A stepper motor turns a ball screw directly, with up to 0.9 N m and constant reversals, and the joint between them may add no lost motion or wind-up. Along the common axis from the motor's mounting face, the motor shaft is 6.35 mm in diameter and ends at 20 mm, with one flat over its last 15 mm; the screw's 8 mm end runs from 21 to 32 mm, with two flats a quarter turn apart, and a locknut's face closes the room at 32. The motor can shift sideways to find its centre before it is bolted, and the screw's own bearings take the thrust. Hand tools get in from above and from one side, between 10 and 35 mm. The yearly number is 1,200.

Since the motor can centre itself, a plain rigid sleeve does the job, and it has no slits or inserts to wind up. It is turned from 6061-T6, 18 mm across and 23 long, and fills the room from 9 to 32 mm. Each shaft gets 11 mm of grip.

The bores are 6.37 and 8.02 mm, a close slip on both shafts. They are finished last and in one chucking, so they run true to each other and no burr from the cross holes is left inside.

Two M4 set screws hold each shaft, 5 mm in from the sleeve's ends and a quarter turn apart, to suit the two directions of access. The torque makes 900 / 3.2 = 280 N at the motor shaft's surface. One screw there bears on the flat and the other on the round; on the screw's end both have flats.

The wall is 5.0 mm round the screw's end and 5.8 round the motor shaft, so 5 mm set screws don't stand out of the turning sleeve.

CAD program (CadQuery, mm):

```python
"""Coupling. Z = 0 is the sleeve's motor end, 9 mm from the motor's mounting face; Z runs toward the screw."""

import cadquery as cq

LEAD_IN = 0.5  # mouths of seats, ends of shafts
SLIP = 0.02  # a finished bore against what slides into it
COUPLING_D, COUPLING_L, COUPLING_SCREW_IN = 18, 23, 5  # a rigid sleeve: the motor centres itself on it, and its rotor floats
COUPLING_SCREW_D = 4
COUPLING_SCREW_TURNS = (90, 0)
STUB_D = 8
SHAFT_D = 6.35

COUPLING_STEP = COUPLING_L / 2
COUPLING_SCREW_ZS = (COUPLING_SCREW_IN, COUPLING_L - COUPLING_SCREW_IN)
COUPLING_BORES = (SHAFT_D + SLIP, STUB_D + SLIP)

coupling = (
    cq.Workplane("XY")
    .circle(COUPLING_D / 2)
    .circle(COUPLING_BORES[0] / 2)
    .extrude(COUPLING_L)
    .cut(
        cq.Workplane("XY", origin=(0, 0, COUPLING_STEP))
        .circle(COUPLING_BORES[1] / 2)
        .extrude(COUPLING_L - COUPLING_STEP)
    )
    .faces("<Z or >Z")
    .edges()
    .chamfer(LEAD_IN)
)

screws = (
    cq.Workplane("YZ")
    .pushPoints([(0, z) for z in COUPLING_SCREW_ZS])
    .circle(COUPLING_SCREW_D / 2)
    .extrude(COUPLING_D)
)
for turn in COUPLING_SCREW_TURNS:
    coupling = coupling.cut(screws.rotate((0, 0, 0), (0, 0, 1), turn))

result = coupling
```
